- The inner half of a drone's rotor arm, from body to folding joint.
- Datum: the end in the body; distances run outward.
- Two root clamps with 39.9 mm bores: one from the end to 11 mm, with a stop at 0; the other from 61 to 71 mm.
- An M3 pin screw enters from above at 66.8 mm.
- The joint's socket, bore 39.9 mm, covers 221 to 263 mm, with its floor at 263. M3 screws enter from both sides at 238 mm.
- A rubber boot, made for a 40 mm tube, ends near 130 mm.
- The arm rises 2° outward.
- Three cables run inside, through a rubber bung that seals the tube from 45 to 57 mm; rain that enters must drain.
- Load: 200 N up at 709 mm. 800 a year.

The tube carries the rotor's lift as bending, greatest at the second clamp's outer face: 200 N × 638 mm = 128 N m.

Drawn 6061-T6 tube, 40 × 1.5 mm, has 1,566 mm³ of section modulus where it is turned down, so it sees 81 MPa. It fits the boot and leaves a 37 mm bore for the cables.

Stock tube isn't round or exact enough for closed 39.9 mm bores, so both ends are turned to 39.8 mm: the first 76 mm for the clamps, and the last 44 mm for the joint. The seats run out in a short taper, without a sharp step.

All holes are 3.2 mm. The pin's hole, on top, sees the most: about 240 MPa at its edge, in compression. The drain is underneath at 144 mm, outside the boot, on the tension side, where 67 MPa becomes about 200. Both stay below the 275 MPa yield. The tube is sawn to 263 mm.

The tube falls 2° toward the body, so rain runs to the bung. With the bung at 45 to 57 mm, the drain lies 85 mm uphill of it, and water stands there up to 3 mm deep. A drain beside that bung would empty into the body. So the bung's designer is asked to move it out to 130 to 142 mm, where its outer face meets the drain; until it moves, the tube doesn't drain fully, and the arm must not be made. The cables' slack for folding then has 121 mm of this tube to lie in, not 206.

The model, in CadQuery:

```python
"""Inner arm tube, along z. Here z runs from the middle of the body, so the end in the body, the brief's 0, is at z = 81; -x is up."""

import math
import cadquery as cq

DIHEDRAL = 2
ARM_D = 40
ARM_WALL = 1.5
ARM_ROOT = 81
FOLD_R = 364
ARM_SEAT, ARM_DRAIN = 39.8, 225  # the tubes are turned to size where closed bores take them; the drain hole
CLAMP_R = {"Inner": 85, "Outer": 147}
CLAMP_T = {"Inner": 14, "Outer": 10}
FORK_END = -62
FORK_FLOOR = -20
FORK_SCREW = -45
PIN_D = 3.2


def seat_profile(end, to):
    r, way = ARM_SEAT / 2, math.copysign(1, to - end)
    return [(r - 0.3, end), (r, end + 0.3 * way), (r, to - way), (ARM_D / 2, to)]


dihedral = math.radians(DIHEDRAL)
ROOT_PIN = CLAMP_R["Outer"] / math.cos(dihedral) + (ARM_D - ARM_WALL) / 2 * math.tan(dihedral)  # under the outer clamp's upright pin screw
ARM_TIP = FOLD_R + FORK_FLOOR
BORE_R = ARM_D / 2 - ARM_WALL

# The tube, with a seat turned to size at each end
profile = [
    *seat_profile(ARM_ROOT, CLAMP_R["Outer"] + CLAMP_T["Outer"]),
    *reversed(seat_profile(ARM_TIP, FOLD_R + FORK_END - 2)),
    (BORE_R, ARM_TIP),
    (BORE_R, ARM_ROOT),
]
tube = cq.Workplane("XZ").polyline(profile).close().revolve(360, (0, 0, 0), (0, 1, 0))

# Holes in one wall: the root pin in the top, the drain in the bottom
root_pin = cq.Workplane("YZ", origin=(0, 0, ROOT_PIN)).circle(PIN_D / 2).extrude(-ARM_D)
drain = cq.Workplane("YZ", origin=(0, 0, ARM_DRAIN)).circle(PIN_D / 2).extrude(ARM_D)

# The fork's screw holes, in both sides
fork_screws = (
    cq.Workplane("XZ", origin=(0, 0, FOLD_R + FORK_SCREW))
    .circle(PIN_D / 2)
    .extrude(ARM_D, both=True)
)

result = tube.cut(root_pin).cut(drain).cut(fork_screws)
```
